When a stamping die runs out of strip, its sprung stripper plate must land on something other than the tooling. Eight stop pins do this in each die, 160 a year in all. Each stands on a hard, flat backing and passes through a 25 mm die plate; with 0.6 mm strip in the die, its top must lie 0.03 mm below the strip's upper face, so that the strip and not the pin is normally clamped. The pin must not lift out. In the worst case the ram is set too low and the press's full 250 kN is shared by the eight. Some pins meet the stripper where it has a 5 mm screw hole. Keep within 15 mm diameter.

The height follows directly: 25 + 0.6 − 0.03 = 25.57 mm, measured from the backing. It is the one dimension that matters, so both end faces are ground.

One eighth of 250 kN is 31 kN. The pin is 9.8 mm in diameter with a 0.3 mm chamfer, which leaves a 9.2 mm top face of 66 mm². Where a 5 mm hole takes 20 mm² away, the pressure is 31,000 / 47 = about 660 MPa. Mild steel would be crushed; hardened O1 is not.

The pin is turned, hardened and ground. A 13 mm head, 5 mm high, sits in a recess in the die plate's underside and keeps the pin from lifting. It also spreads the load on the backing. The shank needs no close fit, because the pin locates nothing sideways; 9.8 mm drops freely into a plain 10 mm hole.

The model, in CadQuery:

```python
"""Stop pin."""

import cadquery as cq

DIE_T = 25
STRIP_T = 0.6
STOP_D = 10
STOP_HEAD_D, STOP_PLAY, STOP_EDGE = 13, 0.2, 0.3
STOP_L = DIE_T + STRIP_T - 0.03  # just under the strip, so that the stripper clamps it
HEAD_H = 5

pin = (
    cq.Workplane("XY")
    .circle((STOP_D - STOP_PLAY) / 2)
    .extrude(STOP_L)
    .faces(">Z")
    .edges()
    .chamfer(STOP_EDGE)
)
head = cq.Workplane("XY").circle(STOP_HEAD_D / 2).extrude(HEAD_H)

result = pin.union(head)
```
